Two cross members tie the side frames of a short belt conveyor together and pass its weight to the legs.

- The frames' webs are 730 mm apart inside. At the foot each has an inward flange 5 mm thick, ending 325 mm from the middle, with a 5 mm inside bend radius. The member lies on the flanges.
- The belt's return run passes 20.5 mm above the flanges' top face and must not touch.
- One member stands on 45 mm square posts, 180 mm either side of the middle. The other stands on 8 mm plates, 110 mm wide along the belt, 264 mm either side.
- One size must serve both places.
- Each end takes up to 600 N.
- 120 a year.

Headroom under the belt decides the section, since there are only 20.5 mm for the bar and its clearance. A flat bar of S235, 120 × 12 mm, leaves 8.5 mm.

The worse case is the member on posts, where the load comes in about 160 mm outside them. The bending moment is 600 × 160 = 96 N m and the stress 33 MPa. Each end sags 1 mm. A 6 mm bar would sag eight times as much, and the frames would tilt visibly.

The 120 mm width covers the 110 mm plates of the other stand, with 5 mm at each edge for a weld.

The bar is sawn to 712 mm, which is 9 mm short of each web. It so clears the flange's bend and still laps 31 mm onto the flange. It has no holes, because everything is welded to it.

The model, in CadQuery:

```python
"""Belt cross bar."""

import cadquery as cq

BELT_FRAME_W = 740
CROSS_T = 12

BELT_HALF = BELT_FRAME_W / 2


def make_belt_cross_bar():
    return cq.Workplane("XY").box(
        120, 2 * (BELT_HALF - 14), CROSS_T, centered=(True, True, False)
    )


result = make_belt_cross_bar()
```
